Each end of a servo motor's rotor needs a ring that closes the stack and offers metal to remove when the finished rotor is balanced for 4,500 rpm. The ring is bonded on a 16 mm shaft seat. One face lies on the laminated core, 21.55 mm across, and on the ends of eight permanent magnets around it, whose outside diameter is 26.6 mm; it must not lead their flux from pole to pole. At the front end the other face meets a 20 mm shaft shoulder, and 2 mm of length is free at each end. The stator's bore is 28 mm. Two rings a motor make 8,000 a year.

Steel here would short the magnets at their ends, so the ring is brass. C360 cuts freely, and a plain ring is quickest turned, bored and parted from bar, with no tool to pay for.

The outside is 26.6 mm, the same as the magnets. It covers their ends and puts the balancing metal far out, still 0.7 mm clear of the stator. A drilled spot of 2 mm diameter and 1.5 mm depth, measured to the drill's tip, at a radius of 12 mm removes 0.03 g, a correction of about 0.35 g mm, and leaves 0.5 mm of brass over the magnet.

The ring fills the 2 mm of length. The bore is 16.05 mm, which leaves a film of adhesive on the shaft seat. One end has 0.3 mm chamfers on bore and rim.

The part in FreeCAD (millimetres):

```python
"""Balance ring."""

import FreeCAD as App
import Part
from FreeCAD import Vector

BOND = 0.05
STATOR_BORE, AIR_GAP = 28, 0.5
BANDAGE = 0.2
ROTOR_D = STATOR_BORE - 2 * AIR_GAP
MAGNET_OD = ROTOR_D - 2 * BANDAGE
CORE_SEAT = 16
BALANCE_T = 2  # two rings close the stack; the holes that balance each rotor are left out


def turned(points):
    """A body of revolution about z through points (diameter, z)."""
    profile = [Vector(d / 2, 0, z) for d, z in points]
    face = Part.Face(Part.makePolygon(profile + profile[:1]))
    return face.revolve(Vector(0, 0, 0), Vector(0, 0, 1), 360)


BALANCE_OUTSIDE = [(MAGNET_OD - 0.6, 0), (MAGNET_OD, 0.3), (MAGNET_OD, BALANCE_T)]
BALANCE_BORE = [(CORE_SEAT + BOND + 0.6, 0), (CORE_SEAT + BOND, 0.3), (CORE_SEAT + BOND, BALANCE_T)]

balance_ring = turned(BALANCE_OUTSIDE + BALANCE_BORE[::-1])

result = balance_ring
Part.show(result)
```
